We want to connect a small motor to the circuit board it lies on without wires. Design the upright piece that does it, for 40,000 a year.

The motor's axis runs 11.2 mm above the main board. Its flat side is 7.5 mm from the axis, and a strap passes 9.1 mm from the axis, so the piece has 1.6 mm between them. The strap is 8 mm wide and centred on the axis.

Two tags, 1.4 x 0.25 mm, stick 2.5 mm out of that flat side 21.2 mm behind the motor's front face, 5.2 mm above and below the axis. The main board is 1.6 mm thick and has two plated slots, 5 x 1.9 mm, centred 18 and 24 mm behind the front face and 8.3 mm to the side of the axis, under the gap. Each pole carries 0.45 A. The gearbox's cradle ends at 11 mm and the motor at 27.7 mm.

A piece of 1.6 mm FR4 fills the gap between motor and strap and carries the tracks too. It is etched and routed like any board.

Each tag goes through a 1.7 mm hole and is soldered. The holes' near edges are 8.7 mm apart, so the 8 mm strap passes between them. At the foot are two tenons, one a pole, each 3 mm wide. They are 1.5 mm long and stay just inside the main board's lower face, where solder joins them to the slots.

The router leaves 0.5 mm radii at the tenons' roots. These make each tenon 4 mm wide at the top, which the slot's length takes, so the board's edge seats flat. The body is 12 mm long and 19.7 mm high, enough to surround the upper hole. Its upper front corner is rounded to 8 mm.

CAD program (build123d, mm):

```python
"""Motor link board: x runs rearward from 21 mm behind the motor's front face, y up from the main board's upper face.

box_tail (the motor's front face) and link_from (this board's front edge) are measured from the gearbox's output axis.
"""

from build123d import *

pcb = 1.6
box_h = 22.4
box_tail = 26.3
tag_span = 10.4
tag_from = 21.2
link_from, link_l, link_h = 41.3, 12, 19.7
link_front_r, link_rear_r = 8, 0.5
tenon_w = 3
tenon_l = 1.5
tenon_pitch = 6
router_r = 0.5
link_hole = 1.7
link_y = link_from + link_l / 2
link_tags = [(box_tail + tag_from - link_y, box_h / 2 + s * tag_span / 2) for s in (1, -1)]


def link_outline():
    with BuildSketch() as outline:
        Rectangle(link_l, link_h, align=(Align.CENTER, Align.MIN))
        with GridLocations(tenon_pitch, 0, 2, 1):
            Rectangle(tenon_w, tenon_l, align=(Align.CENTER, Align.MAX))
        front, rear = outline.vertices().group_by(Axis.Y)[-1].sort_by(Axis.X)
        fillet(front, link_front_r)
        fillet(outline.vertices().group_by(Axis.Y)[-1].sort_by(Axis.X)[-1], link_rear_r)
        fillet([v for v in outline.vertices() if abs(v.X) < link_l / 2 - 0.01 and v.Y < 0.01], router_r)
    return outline.sketch


with BuildPart() as board:
    extrude(link_outline(), amount=pcb)
    with Locations(*link_tags):
        Hole(link_hole / 2)

result = board.part
```
